This block joins a leg frame to its foot and lets the ankle move two ways. The datum is the flexion axis, which runs across. On it turns the foot's eye, 14 mm wide over its bush flanges, on a 6 mm pin, 25° toe up and 40° toe down; the foot's stop faces lie 11 mm from the axis. The roll axis runs fore and aft, 25 mm higher. There the part enters the leg's fork, whose slot is 14.4 mm wide and whose floor is 8.5 mm above the axis. It turns 15° each way on a 6 mm pin in 8 mm bushes with 1 mm flanges. It carries 460 N down and up to 20 N m of twist about the leg. The boot's cup is 15 mm inboard. Mud and water get in. The yearly need is 200.

Twist governs this part. On the flexion pin 20 N m becomes a couple between two cheeks 18.2 mm apart, or 1.1 kN each. On a 3.8 mm cheek that is 48 MPa of bearing pressure, which 7075 carries easily. It is milled on a carrier and anodised.

The lower half is a fork 22 mm wide over its cheeks, with a 14.4 mm slot that gives the foot's eye 0.4 mm of play. It reaches 11 mm inboard, so the pin's head still clears the cup. The slot's floor, 11 mm above the axis, is where the foot's stop faces land.

The upper half is a 12 mm tongue with an 8 mm bush seat. With two 1 mm flanges it fills the leg's slot, less 0.4 mm. Its top has two flats, each 8.5 mm from the roll axis and tilted 15°. They meet the fork's floor squarely and end the roll without extra parts.

CAD program (build123d, mm):

```python
"""Ankle cross. Its origin is on the flexion axis; the tongue above turns on the roll axis."""

import math
from collections import namedtuple
from build123d import *

Pin = namedtuple("Pin", "d grip head bore groove clip_d clip_t")
ANKLE_Z = 85
ROLL_Z = 110
ROLL = 15
END_PLAY = 0.4
LEAD_IN = 0.4
BUSH_MOUTH = 1  # chamfer of a seat, for the radius under the flange of an ISO 3547 wrapped bush
FLANGE_T = 1
KNEE_PIN = Pin(6, 32.4, 10, 0, 5, 11, 0.7)
PIVOT_PIN = KNEE_PIN._replace(grip=22.4)  # both axes of the ankle
ROLL_FLOOR = 8.5
ROLL_TONGUE = 12
ANKLE_FLOOR = 11
CROSS_W = 24
CROSS_T = 16
CROSS_TOP = 14.5
ANKLE_T = PIVOT_PIN.grip - END_PLAY
SMALL_SLOT = ROLL_TONGUE + 2 * FLANGE_T + END_PLAY


def sin(angle):
    return math.sin(math.radians(angle))


def cos(angle):
    return math.cos(math.radians(angle))


def outline(corners):
    """A polygon through corners (x, y), each rounded if it is given as (x, y, radius)."""
    if sum(a[0] * b[1] - a[1] * b[0] for a, b in zip(corners, corners[1:] + corners[:1])) < 0:
        corners = corners[::-1]
    points, ends = [Vector(*c[:2]) for c in corners], []
    with BuildSketch() as sketch:
        with BuildLine():
            for k, (corner, p) in enumerate(zip(corners, points)):
                back, on = (points[k - 1] - p).normalized(), (points[(k + 1) % len(points)] - p).normalized()
                radius, half = sum(corner[2:]), back.get_angle(on) / 2
                ends.append([p + way * (radius * cos(half) / sin(half)) for way in (back, on)])
                if radius:
                    ThreePointArc(ends[k][0], p + (back + on).normalized() * (radius / sin(half) - radius), ends[k][1])
            for k in range(len(ends)):
                if (ends[k][0] - ends[k - 1][1]).length > 1e-6:
                    Line(ends[k - 1][1], ends[k][0])
        make_face()
    return sketch.sketch


def stop_flat(floor, toward, *spans):
    """Points on the flat of a tongue that lands on its fork's floor at the end of the swing."""
    return [(floor * cos(toward) - s * sin(toward), floor * sin(toward) + s * cos(toward)) for s in spans]


def fork_room(floor, toward, reach=70):
    """All that lies on the pin's side of a fork's floor."""
    return outline(stop_flat(floor, toward, -reach, reach) + stop_flat(-reach, toward, reach, -reach))


def mouths(part, d, axis):
    """The two outer rims of the bores of this diameter."""
    rims = part.edges().filter_by(GeomType.CIRCLE).filter_by(lambda e: e.is_closed and abs(2 * e.radius - d) < 0.01).group_by(axis)
    return rims[0] + rims[-1]


rise, half = ROLL_Z - ANKLE_Z, CROSS_W / 2
edge = (CROSS_T / 2 - ROLL_FLOOR * sin(ROLL)) / cos(ROLL)
flank = [(CROSS_T / 2, CROSS_TOP)] + [(y, z + rise) for y, z in stop_flat(ROLL_FLOOR, 90 - ROLL, -edge, -1.5)]
with BuildPart() as cross:
    with BuildSketch(Plane.XZ):
        add(outline([(-7, -8, 7), (7, -8, 7), (half, 8, 6), (half, CROSS_TOP), (-half, CROSS_TOP), (-half, 8, 6)]))
        Circle(KNEE_PIN.d / 2, mode=Mode.SUBTRACT)
    extrude(amount=ANKLE_T / 2, both=True)
    with BuildSketch(Plane.XZ):
        add(fork_room(ANKLE_FLOOR, 90))
    extrude(amount=SMALL_SLOT / 2, both=True, mode=Mode.SUBTRACT)
    with BuildSketch(Plane.YZ):
        add(outline(flank + [(-y, z) for y, z in flank[::-1]]))
        with Locations((0, rise)):
            Circle(KNEE_PIN.d / 2 + 1, mode=Mode.SUBTRACT)  # bush seat, H7
    extrude(amount=ROLL_TONGUE / 2, both=True)
    chamfer(mouths(cross, KNEE_PIN.d, Axis.Y), LEAD_IN)
    chamfer(mouths(cross, KNEE_PIN.d + 2, Axis.X), BUSH_MOUTH)

result = cross.part
```
